Our ceiling vehicle steers through rail forks by hooking rollers behind a guide blade. The rollers need a quiet tread that sheds little and doesn't charge up. This order is for the treads alone: eight per vehicle, 2,400 a year.

Heights are above the rail's treads, y is from the rail's middle.

- Hub: aluminium, 37 mm across, axis upright, the middle of its tread seat at a height of 53 mm.
- Blade: y 137 to 142, height 48 to 60 mm.
- The roller's axis stands at y 167.5 when thrown out, to run behind the blade, and at y 107.5 when drawn in, to miss it.
- Rail wall: y 200. A fixed roof over the drawn-in roller lies at 61 mm.

The vehicle runs at up to 2.5 m/s. A roller that is blocked by the blade is pressed on it with up to 390 N. ISO class 5 air, 20 to 25 °C. We have no injection moulding.

The blade's place sets the diameter. Thrown out, the axis is 167.5 − 142 = 25.5 mm from the blade, so a tread of 51 mm would already rub as it slides in behind. At 49 mm it has 1 mm of play there, 5 mm when drawn in, and 8 mm to the rail's wall.

On the 37 mm hub this leaves 6 mm of polyurethane, enough to soften the knock when the roller meets the blade. An antistatic grade keeps it from charging up.

The tread is 11 mm wide, from 47.5 to 58.5 mm high, and stays 2.5 mm under the roof. Its edges are rounded by 3 mm, which leaves a flat of 5 mm to bear on the blade. The blade's lower edge, at 48 mm, then falls where the tread curves away, and can't cut into it.

It is cast under vacuum straight onto the primed hub. This bonds it without glue or a pressed ring, keeps bubbles out of the tread, and needs only a simple mould for 2,400 a year.

CAD program (CadQuery, mm):

```python
"""Branch roller tyre. Its axis is z; z = 0 is the middle of its width, 53 above the rail's treads."""

import cadquery as cq

ROLLER = {"Guide": (56, 45, 11), "Branch": (49, 37, 11), "Gap": (45, 36, 14)}  # tyre, hub, width


def tyre(outside, hub, width, edge):
    return (
        cq.Workplane("XY")
        .cylinder(width, outside / 2)
        .edges("%CIRCLE")
        .fillet(edge)
        .faces(">Z")
        .workplane()
        .hole(hub)
    )


kind = "Branch"

outside, hub, width = ROLLER[kind]

result = tyre(outside, hub, width, 3)
```
